Two insulated mains leads cross under a pair of breaker poles on their way into the module alongside. We need something to keep fingers off them, fitted last and without tools.

The poles' underside is 36 mm wide. Take it as height zero, and measure depth back from the poles' front shoulder. The sleeves lie 12 to 21 mm back and hang down to 13.0 mm. A 1.6 mm bead runs across the underside, 14 mm back.

The module's foot stands at the right, 16 mm high and 25 mm deep, and the outside should run flush with it. Its underside rises 1.3 mm from about 10 mm back. In its side is a mouth, 2 to 23 mm back and 2.8 to 13.3 mm down. From 4.9 mm inside, the mouth widens by 0.6 mm at front and rear. It ends at a wall 6.7 mm inside.

Indoors, up to 40 °C around the breaker, 500,000 a year.

A tray that slides in sideways and snaps into the module's mouth does the job in one piece. I mould it in unfilled flame-retardant PA6, which can flex at the snaps.

The tray is 36 mm long, 25 deep and 16 high, with 1.4 mm walls at front, rear and left. It is open at the top and towards the module. Its floor lies 13.4 mm down, 0.4 mm clear of the lower sleeve. The underside steps up by 1.3 mm to follow the foot, and a notch in the end wall clears the bead.

Two hooks reach into the mouth. Each arm is 1 mm thick and 5.4 mm long to its barb, and must bend 0.6 mm to pass. The strain is 1.5 x 1 x 0.6 / 5.4², about 3%, which this nylon takes for a part fitted once or twice. The hooks are 10 mm tall for grip, and stand 0.1 mm past the catch so that they surely drop in.

The part in OpenSCAD (millimetres):

```openscad
// Lead cover. The poles' underside is at z = BOTTOM (16), with z upwards; their front shoulder
// is at y = SHOULDER (-38), with y towards the back; their left side is at x = 0.

$fn = 96;

PITCH = 18;
MID = 56;
HEIGHT = 80;
BOTTOM = MID - HEIGHT / 2;
SHOULDER = -38;
WALL = 1.4;
DRAFT = 0.6;
MODULE_X = 2 * PITCH;
FOOT_BACK = -13;
FOOT_FLOOR = 2.6;
FOOT_CATCH = 40.9;
BEAD_Y = -24;
CORNER = 1;
eps = 0.01;

inner = [SHOULDER + WALL, FOOT_BACK - WALL];

function unit(v) = v / norm(v);

// Moves every edge of a counterclockwise outline inwards by d, with sharp corners.
function inset(points, d) =
    let (n = len(points))
    [for (i = [0:n - 1])
        let (a = unit(points[i] - points[(i + n - 1) % n]),
             b = unit(points[(i + 1) % n] - points[i]))
        points[i] + d * (b - a) / cross(a, b)];

function arc(x, y, r, from, to) =
    [for (a = [from:360 / $fn:to]) [x + r * cos(a), y + r * sin(a)]];

// Extrudes an outline from start to end along z, narrowing by the draft as it goes.
module pad(points, start, end, taper = DRAFT) {
    n = len(points);
    narrow = inset(points, abs(end - start) * tan(taper));
    lower = start < end ? points : narrow;
    upper = start < end ? narrow : points;
    polyhedron(
        points = concat(
            [for (p = lower) [p[0], p[1], min(start, end)]],
            [for (p = upper) [p[0], p[1], max(start, end)]]),
        faces = concat(
            [[for (i = [0:n - 1]) i]],
            [[for (i = [0:n - 1]) 2 * n - 1 - i]],
            [for (i = [0:n - 1]) [i, n + i, n + (i + 1) % n, (i + 1) % n]]),
        convexity = 4);
}

module shell() {
    difference() {
        pad(concat(
                arc(CORNER, SHOULDER + CORNER, CORNER, 180, 270),
                [[MODULE_X, SHOULDER], [MODULE_X, FOOT_BACK]],
                arc(CORNER, FOOT_BACK - CORNER, CORNER, 90, 180)),
            BOTTOM, 0);
        pad([[WALL, inner[0]], [50, inner[0]], [50, inner[1]], [WALL, inner[1]]],
            BOTTOM + eps, FOOT_FLOOR);
        translate([-eps, 0, 0])
            rotate([90, 0, 90])
                linear_extrude(MODULE_X + 2 * eps) {
                    polygon([[-30.4 - 2 * eps, -eps], [-27.8, 1.3], [0, 1.3], [0, -eps]]);
                    translate([BEAD_Y, BOTTOM]) circle(d = 2);
                }
    }
}

// snap hook into the module's foot, on a wall along y = 0
module snap_hook() {
    barb = [for (p = [[0.1, 0.7], [0.1, 0], [0.4, 0], [1.6, 0.9], [1.6, 1.7]])
        [FOOT_CATCH + p[0], p[1]]];
    hook = concat([[31, -0.3], [35.6, -0.3], [35.6, 0.7]], barb, [[33, 1.7]]);
    pad(hook, FOOT_FLOOR + 0.2, 13);
    pad([hook[0], hook[1], [35.6, 1.7], [33, 1.7]],
        FOOT_FLOOR - 0.1, FOOT_FLOOR + 0.2, taper = 0);
}

union() {
    shell();
    translate([0, inner[0], 0]) snap_hook();
    translate([0, inner[1], 0]) mirror([0, 1, 0]) snap_hook();
}
```
